The battery strap on our racing drone needs a loop to tighten against. One end of the strap is fixed permanently to one side of the loop by a sleeve 10 wide and 0.6 thick. The free end, 10 wide and 1.8 thick with its hook tape, is threaded through, folded back round the opposite side and pressed down on itself. Pilots do this with cold fingers between heats, so threading must be easy.

If a crash throws the pack upwards with 120 N, each side of the strap pulls with 60 N, and the loop must not open. It rides beside the pack and gets wet now and then. Keep it to a gram or so. 200 a year.

A bent wire rectangle is the lightest loop, and four bends make it. The wire's ends meet with a 0.2 mm gap in the middle of the fixed side, where the strap's sleeve covers them, so there is no weld.

That leaves each half as an open hook. Half the pull, 30 N, acts on average 4 mm inside the leg: 120 N mm. In 1.2 mm wire that is 120/(π × 1.2³/32) = 707 MPa; direct pull and the tight corners raise it to about 970. Spring-hard 301 yields at about 1,000, so the loop should just stay shut, to be shown by a pull test; 1.0 mm wire would see over 1,200. Stainless also settles the wet.

The loop is 13 wide between wire centres, which leaves 11.8 inside for the 10 mm strap. The two bars stand 8 apart, 6.8 clear. Sleeve and folded strap take 2.4 of that, and the rest is room for threading.

CAD program (CadQuery, mm):

```python
"""Buckle."""

import math
import cadquery as cq

LOWER_BAR, UPPER_BAR = (9.2, 27.5), (12.6, 34.7)
BUCKLE_WIRE, BUCKLE_W, BUCKLE_R, BUCKLE_GAP = 1.2, 13, 1.8, 0.2
BUCKLE_H = math.dist(LOWER_BAR, UPPER_BAR)

half = BUCKLE_W / 2
path = (
    cq.Workplane("XY")
    .moveTo(BUCKLE_GAP / 2, 0)
    .lineTo(half - BUCKLE_R, 0)
    .tangentArcPoint((BUCKLE_R, BUCKLE_R))
    .lineTo(half, BUCKLE_H - BUCKLE_R)
    .tangentArcPoint((-BUCKLE_R, BUCKLE_R))
    .lineTo(-half + BUCKLE_R, BUCKLE_H)
    .tangentArcPoint((-BUCKLE_R, -BUCKLE_R))
    .lineTo(-half, BUCKLE_R)
    .tangentArcPoint((BUCKLE_R, -BUCKLE_R))
    .lineTo(-BUCKLE_GAP / 2, 0)
)
buckle = (
    cq.Workplane("YZ", origin=(BUCKLE_GAP / 2, 0, 0))
    .circle(BUCKLE_WIRE / 2)
    .sweep(path)
)

result = buckle
```
